The flight controller's metal case has two halves, and water from a hose must not get in between them. Design the seal.

Measured from the case's centre, both rims are 76.8 × 128.8 mm outside and 71 × 123 mm inside, with corner radii of 6.4 and 3.5 mm. Four stops, 8 mm in diameter, at x ±33 and y ±69, hold the rims 1.4 mm apart when the screws are tight. The circuit board inside measures 66 × 116 mm and must stay clear.

The rims are as cast. The seal is laid on the lower half by hand and has to stay there when the case is opened for repair. The screws go into plastic, so it must close with little force. Quantity: 10,000 a year.

Cast rims are not quite flat, and the screws cannot pull hard. Soft closed-cell foam follows the rims at low force, where solid rubber would need much more. A self-adhesive back holds it on the lower half.

The foam is 2 mm thick. The stops close the gap to 1.4 mm, a squeeze of 30%.

The frame is 3.5 mm wide, with its outer edge flush with the rims at 76.8 × 128.8 mm. Inside it measures 69.8 × 121.8 mm, so it reaches 0.6 mm past the rim's inner edge and still covers that edge if laid half a millimetre off. The board stays 1.9 mm clear at its sides. The four stops lie just outside the frame, so it needs no screw holes.

A flat frame like this is cut from sheet in one stroke with a steel-rule die, a cheap tool for this number.

The model, in CadQuery:

```python
"""Flight controller gasket."""

import cadquery as cq

WALL = 2.5                      # of the cast case
FC_HALF = (38, 64)
FC_FOAM = 2


def inset(by):
    """The controller's rounded outline, inset and extruded to the foam's thickness."""
    return (
        cq.Workplane("XY")
        .rect(2 * (FC_HALF[0] - by), 2 * (FC_HALF[1] - by))
        .extrude(FC_FOAM)
        .edges("|Z")
        .fillet(6 - by)
    )


result = inset(-0.4).cut(inset(WALL + 0.6))
```
